- A wiper on the brush roller of a robot vacuum: it beats carpet and flicks dirt off hard floors.
- 400,000 a year, and customers wear them out.
- Distances are from the roller's axis, in mm.
- It is seated in a slot of the roller's core. The core is 17 across; the slot is 62.4 long and 1.1 wide, and its floor lies at 5.8.
- The slot is turned by 8 degrees to the axis, about its own middle.
- On hard floors the floor lies at 19.5. The blade has to touch it along its length.
- The housing's wall is at radius 21 and must never be touched.
- 1,200 rpm; grit, hair and some damp.

The tip has to lie between 19.5 and 21 everywhere, and the slant makes that harder. At the end of a 62 long blade the edge stands 31 x sin 8° = 4.3 to the side of the axis. A straight edge at 20.3 would swing out there to 20.8, leaving only 0.2 to the wall. So the edge is crowned: 20.3 in the middle, falling to 19.7 at the ends, which brings the ends to a radius of about 20.2.

A flat shape needs no mould. I cut it from 1 mm EPDM sheet with a steel-rule die; the rubber stands wear and damp, and bends over grit. The foot sits 2.7 deep in the core at mid-length and is bonded there. About 11.8 stands free to flex. The edge runs straight across the middle at 20.3, with no notch to part the blade into two halves: the bottom of one 4 wide and 5 deep would lie at 15.3, 4.2 short of the floor, and leave a strip 4 wide unwiped.

The model, in FreeCAD:

```python
"""Roller blade."""

import FreeCAD as App
import Part
from FreeCAD import Vector

ROLLER_D = 41
BLADE_SEAT = 5.8
BLADE_T = 1
BLADE_LENGTH = 62


def blade_plan():
    x, crown = BLADE_LENGTH / 2, ROLLER_D / 2 - 0.2
    corners = [(-x, BLADE_SEAT), (x, BLADE_SEAT), (x, crown - 0.6), (12, crown), (-12, crown), (-x, crown - 0.6)]
    points = [Vector(px, py, 0) for px, py in corners]
    return Part.Face(Part.makePolygon(points + points[:1]))


result = blade_plan().extrude(Vector(0, 0, BLADE_T))
Part.show(result)
```
